- Right outer bodywork of a toy sport motorcycle, from nose to belly; blue, unpainted; 200,000 a year.
- Positions in mm: (back from front axle, up from floor), then out from the middle plane.
- Frame bosses with pilots for 2.2 x 8 screws: (5.3, 61.7), face 10.5 out; (72, 30.3), face 17.2 out.
- Left fairing: socket at (2.5, 71), 2.2 wide at its mouth, from 0.8 to 10 out. A windscreen tab 1.3 thick, with a 2.2 eye, hangs between the fairings there.
- Windscreen rests on a straight edge, (-20, 70.7) to (19.5, 90.3).
- Headlight enters from inside, 0.25 within (-10.4, 68.3), (-10.5, 64.4), (-8.5, 62.9), (-2.5, 68.9), (-0.2, 77.8), (-6.2, 73.1).
- Mirror neck 5.4 wide, underside at (8.6, 81.8); its 2.4 flange bears 8.2 out, with a screw at (8.6, 78.5). Knock: 15 N on the mirror, 28 out, 96 up.
- A frame grille, 20.2 out, shows within (15, 60.3), (29.5, 54), (36, 60.1), (25.3, 66).

Everything here can face sideways, so the fairing is one ABS moulding drawn across the toy. It is blue throughout, with a 1.5 mm wall.

Two wells, 5 mm wide, run down to the frame's bosses. Each has a 1.3 mm floor, so an 8 mm screw reaches 6.7 mm into the boss. At the nose a 2 mm peg passes through the windscreen's eye and 3.2 mm beyond the middle plane into the left fairing. Its boss stops 0.8 mm short of that plane, to leave room for the tab.

The headlight window widens inward by a degree of draft, so the core can form it and the lamp can enter from behind. The mirror's neck lies in an open notch 5.5 mm wide. Behind it a solid pad takes the screw for 5.6 mm, as the thin skin alone would give the thread too little hold against a knock.

The diamond opening, three belly vents and four louvres also follow the draw, so the outside needs no slides.

The part in build123d (millimetres):

```python
"""Fairing right."""

import math
from functools import cache
from build123d import *

WALL, DRAFT, PLAY = 1.5, math.tan(math.radians(1)), 0.1
FAR = 30  # beyond the widest panel
SCREW_L = 8
PILOT_D = 1.75
CLEAR_D = 2.4
WELL_D = 5
FLOOR = 1.3
PEG_D = 2
PEG_L = 3.2
TAB_T = 1.4
NOSE_PEG = (2.5, 71)
FAIRING_SCREWS = {(5.3, 61.7): 10.5, (72, 30.3): 17.2}  # place: height of the frame's boss
NOSE_END = 24
COWL = [(49, -11, 17), (56, -14.3, 18.5), (63, -15, 19.5), (70, -13, 19.8), (77, -8.5, 19), (84, -2.5, 17), (92, 5, 13.5)]  # height, tip, width
FLANK = {  # x: corners (height, width)
    -12: [(-8, -8), (-3, 0), (12, 1), (32, 2), (47, 3), (52, 3.8), (56, 2), (61, -8)],
    -7: [(-8, -8), (-3, 6), (12, 9), (32, 11), (50, 12.3), (54.5, 14.4), (59.5, 10.8), (67.5, -8)],
    2: [(-8, -8), (-3, 11), (12, 15), (32, 17.5), (55.3, 18.6), (58.3, 21.3), (64.5, 16), (74, -8)],
    14: [(-8, -8), (-3, 13), (12, 17.5), (32, 20.7), (59, 21.7), (62, 24.2), (69, 18), (78, -8)],
    28: [(-8, -8), (-3, 14.5), (12, 19), (32, 22.3), (60, 23.3), (67.3, 24.3), (73.5, 17.5), (81, -8)],
    46: [(-8, -8), (-3, 15.8), (12, 20), (30, 23), (51, 23), (60, 23), (69, 18), (81, -8)],
    72: [(-8, -8), (-3, 17.3), (12, 20.3), (28, 22), (44, 22), (54, 21), (64, 17), (81, -8)],
    106: [(-8, -8), (-3, 16), (12, 18.8), (24, 19.5), (40, 18.7), (50, 17), (60, 14), (81, -8)],
}
SCREEN_SEAM = [(-20, 70.7), (19.5, 90.3)]
FAIRING_EDGE = [(-20, 53.5), (-12.6, 53.5), (-10, 54.8), (-7, 52.7), (-2.3, 52.5), (18.7, 42.6), (29.5, 35.3), (29.6, 18), (28.6, 6.3), (40, 3.2), (53, 2.5), (64.6, 3.2), (75.4, 9.9), (83.3, 14.6),
                (101.6, 18), (102, 22.7), (95, 29), (82.8, 33), (75, 34), (71.5, 37.5), (71.3, 42), (73, 45), (43.3, 58.2), (46.8, 62), (37, 68), (29, 72.2), (20.2, 69.8), (21.2, 77), *SCREEN_SEAM[::-1]]
DIAMOND = [(15, 60.3), (29.5, 54), (36, 60.1), (25.3, 66)]
PANELS = {
    "louvres": ([(36.5, 51.8), (63, 35.5), (84, 42), (84, 68), (52, 68), (42, 54.8)], 19.8, 0.55, (0, 0)),
    "wheel arch": ([(-4, 51.3), (18, 41.5), (28.3, 34), (28.3, -2), (-4, -2)], 18.3, 1.1, (0, 0.1)),
    "diamond": (DIAMOND, 21.6, 0.8, (0, 0)),
    "long scoop": ([(38, 9), (59, 9.6), (62, 12), (53, 15.5)], 19.1, 0.8, (0.015, 0.05)),
    "short scoop": ([(79, 23.5), (83, 23.7), (89.3, 26), (84, 27)], 20.3, 0.8, (0.03, 0)),
    "upper streak": ([(3, 72.5), (26, 81.5), (26, 85)], 17.3, 0.8, (0.22, -0.35)),
    "lower streak": ([(8, 70.3), (26, 72.5), (26, 74.5)], 18.9, 0.8, (0.11, 0)),
}
LOUVRES, LOUVRE, LOUVRE_STEP, LOUVRE_TIP = 4, (37.7, 48.9), (6.3, -3.85), (7.8, 3.9)
VENTS = [[(48.3, 17), (60.5, 10.8), (67.5, 11.7), (71.5, 14.4), (54.4, 18.6)], [(67, 19), (69.4, 17.8), (77, 17.2), (80.5, 19.2), (70.4, 21.1)], [(74.5, 24.4), (77.3, 23.3), (82, 24.3), (85.3, 27.7), (77.3, 26)]]
DIMPLES = [((6, 54.3), 20), ((11, 57), 21.1)]
LAMP = [(-10.4, 68.3), (-10.5, 64.4), (-8.5, 62.9), (-2.5, 68.9), (-0.2, 77.8), (-6.2, 73.1)]
MIRROR_AT, MIRROR_W, MIRROR_FLANGE_T = (8.6, 81.8, 14.2), 5.4, 2.4  # the floor of the notch in which its neck lies
MIRROR_SCREW, MIRROR_PAD_Z = (MIRROR_AT[0], 78.5), 8.2  # behind the fairing
MIRROR_PAD = [(6.2, 76.1), (11, 76.1), (11, 79), (12.6, 81), (12.6, 88), (4.6, 88), (4.6, 81), (6.2, 79)]


def inset(outline, by):
    """The outline with each side moved in."""
    points = [Vector(p) for p in outline]
    turn = math.copysign(by, by * sum(a.cross(b).Z for a, b in zip(points, points[1:] + points[:1])))
    sides = [(b - a).normalized() for a, b in zip(points[-1:] + points, points + points[:1])]
    return [p + Vector(0, 0, turn).cross(u + v) / (1 + u.dot(v)) for p, u, v in zip(points, sides, sides[1:])]


def ring(points, corner):
    """A closed wire through the points, rounded at the corners."""
    if not corner:
        return Wire.make_polygon(points)
    toward = lambda p, q: p + (q - p) * min(corner / (q - p).length, 0.45)
    bends = [(toward(b, a), b, toward(b, c)) for a, b, c in zip(points[-1:] + points, points, points[1:] + points[:1])]
    return Wire([edge for a, b in zip(bends, bends[1:] + bends[:1]) for edge in (Edge.make_bezier(*a), Edge.make_line(a[2], b[0]))])


def form(outline, steps, corner=0, slope=(0, 0), about=None):
    """A solid through the outline, set in at each height: steps are (inset, height). The heights may slope."""
    about = about or sum(map(Vector, outline), Vector()) / len(outline)
    rings = [[p + (0, 0, z + (p - about).dot(Vector(slope))) for p in inset(outline, by)] for by, z in steps]
    return Solid.make_loft([ring(points, corner) for points in rings], ruled=True)


def pocket(outline, floor, corner=0, spread=DRAFT, slope=(0, 0), depth=8, wall=0):
    """What a drafted pocket takes away; with wall, the bulge behind it."""
    return form(outline, [(-wall * (math.hypot(1, spread) - spread), floor - wall), (-wall * math.hypot(1, spread) - spread * depth, floor + depth)], corner, slope)


def post(at, d, tip, root, draft=DRAFT):
    """A round boss, peg or hole, d across at its tip and wider toward its root."""
    axis = Plane((*at, tip), z_dir=(0, 0, root - tip))
    return Solid.make_cone(d / 2, d / 2 + draft * abs(root - tip), abs(root - tip), axis) if draft else Solid.make_cylinder(d / 2, abs(root - tip), axis)


def even(rows, count=14):
    """Sections at even steps, on smooth curves through the given ones."""
    xs, given, out = list(rows), list(rows.values()), {}
    rates = [[(q - p) / (b - a) for p, q in zip(rows[a], rows[b])] for a, b in zip(xs, xs[1:])]
    slopes = [[(p + q) / 2 for p, q in zip(a, b)] for a, b in zip(rates[:1] + rates, rates + rates[-1:])]
    for i in range(count + 1):
        x = xs[0] + (xs[-1] - xs[0]) * i / count
        k = max(j for j in range(len(xs) - 1) if xs[j] <= x)
        step = xs[k + 1] - xs[k]
        t = (x - xs[k]) / step
        out[x] = [a + (b - a) * t * t * (3 - 2 * t) + (p * (1 - t) - q * t) * step * t * (1 - t) for a, b, p, q in zip(given[k], given[k + 1], slopes[k], slopes[k + 1])]
    return out


def hull(rows, corner, wall=0, lean=(0, 0), faceted=False):
    """A body lofted along X through sections of (height, width); its ends lean in. With wall, the room inside it."""
    rows = {x: [Vector(p) for p in row] for x, row in rows.items()}
    rows = rows if faceted else even(rows)
    xs, sections, rings = list(rows), list(rows.values()), []
    for k, section in enumerate(sections):
        a, b, end = max(k - 1, 0), min(k + 1, len(xs) - 1), (k == 0) - (k == len(xs) - 1)
        steep = [math.hypot(1, (q - p).dot((n - s).normalized()) / (xs[b] - xs[a])) for p, q, s, n in zip(sections[a], sections[b], section, inset(section, 1))]
        points = [s + (n - s) * min(f, 1.8) for s, n, f in zip(section, inset(section, wall), steep)]
        rings.append(ring([Vector(xs[k] + end * (wall + (p - section[0]).dot(Vector(lean))), p.X, p.Y) for p in points], corner))
    return Solid.make_loft(rings, faceted)


def prow(rows, wall=0):
    """A nose lofted upward through level sections (height, tip, width), open to the rear; with wall, the room inside it."""
    rings = []
    for k, (y, tip, width) in enumerate(rows):
        a, b = rows[max(k - 1, 0)], rows[min(k + 1, len(rows) - 1)]
        tip, width = tip + wall * math.hypot(1, (b[1] - a[1]) / (b[0] - a[0])), width - wall * math.hypot(1, (b[2] - a[2]) / (b[0] - a[0]))
        side = [(NOSE_END + wall, width), (tip + 0.3 * (NOSE_END - tip), width), (tip - 0.25 * (NOSE_END - tip), 0.35 * width)]
        curve = Edge.make_bezier(*((x, y, z) for x, z in side), *((x, y, -z) for x, z in side[::-1]))
        rings.append(Wire([curve, Edge.make_line(curve @ 1, curve @ 0)]))
    return Solid.make_loft(rings)


def square(centre, length, height):
    return [(centre[0] + i * length / 2, centre[1] + j * height / 2) for i, j in ((-1, -1), (1, -1), (1, 1), (-1, 1))]


def pegged(at, left, shape=post):
    """Bosses that hold a tab between them: a socket of that shape on the left, a peg on the right."""
    stop = TAB_T / 2 + PLAY
    return shape(at, PEG_D + 2.4, stop, FAR) - shape(at, PEG_D + PLAY / 2, 10, 0, 0.6 * DRAFT) if left else post(at, PEG_D + 1.4, stop, FAR) + post(at, PEG_D, -PEG_L, 1, 0)


def screw_well(at, hole=CLEAR_D):
    return post(at, WELL_D, FLOOR, FAR) + post(at, hole, -1, 2, 0)


def shell(outside, room, extras):
    with BuildPart() as piece:
        add(outside)
        add(room, mode=Mode.SUBTRACT)
        if extras:
            add(extras)
    return piece.part


def fairing_skin(wall=0):
    with BuildPart() as skin:
        add([prow(COWL, wall), hull(FLANK, 9, wall)])
        add([pocket(outline, floor, 1.5, spread, slope, 6, wall) for outline, floor, spread, slope in PANELS.values()], mode=Mode.SUBTRACT)
    return skin.part


@cache
def fairing_form():
    with BuildPart() as fairing:
        add(fairing_skin())
        add(form(FAIRING_EDGE, [(-20 * DRAFT, 0), (10 * DRAFT, FAR)], 1.6), mode=Mode.INTERSECT)
        add(pocket(inset(DIAMOND, 0.3), 18, 1.2), mode=Mode.SUBTRACT)
        add([pocket(outline, 16, 1.5) for outline in VENTS], mode=Mode.SUBTRACT)
        add([post(at, 1.2, floor, floor + 2, 0.5) for at, floor in DIMPLES], mode=Mode.SUBTRACT)
        for k in range(LOUVRES):
            root, step = Vector(LOUVRE) + Vector(LOUVRE_STEP) * k, Vector(LOUVRE_STEP).normalized()
            foot = [root - step * 1.8 + (0, 0, 19.5), root + step * 1.8 + (0, 0, 19.5), root + (0, 0, 22.6)]
            add(Solid.make_loft([Wire.make_polygon(foot), Vertex(root + LOUVRE_TIP + (0, 0, 19.7))]))
        add([Pos(0, 0, top) * screw_well(at) for at, top in FAIRING_SCREWS.items()], mode=Mode.SUBTRACT)
        add(pocket(square((MIRROR_AT[0], MIRROR_AT[1] + 5), MIRROR_W + PLAY, 10), MIRROR_PAD_Z - PLAY, spread=0.6 * DRAFT, depth=12), mode=Mode.SUBTRACT)
    return fairing.part


def lamp_outline(grow, corner=1.2):
    return form(LAMP, [(-grow - 22 * DRAFT, -1), (-grow, 21)], corner)


def fairing_parts(left):
    """A fairing's form, its room and its peg."""
    with BuildPart() as room:
        add(fairing_skin(WALL))
        add([post(at, WELL_D + 2.4, top, FAR) for at, top in FAIRING_SCREWS.items()], mode=Mode.SUBTRACT)
        add([pocket(MIRROR_PAD, MIRROR_PAD_Z, 1, depth=12), pegged(NOSE_PEG, left)], mode=Mode.SUBTRACT)
        add([lamp_outline(0), post(MIRROR_SCREW, PILOT_D - PLAY, MIRROR_PAD_Z - MIRROR_FLANGE_T + SCREW_L + 0.6, 5, 0.6 * DRAFT)])
    return fairing_form(), room.part, [] if left else [post(NOSE_PEG, PEG_D, -PEG_L, 1, 0)]


result = mirror(shell(*fairing_parts(False)), Plane.XY)
```
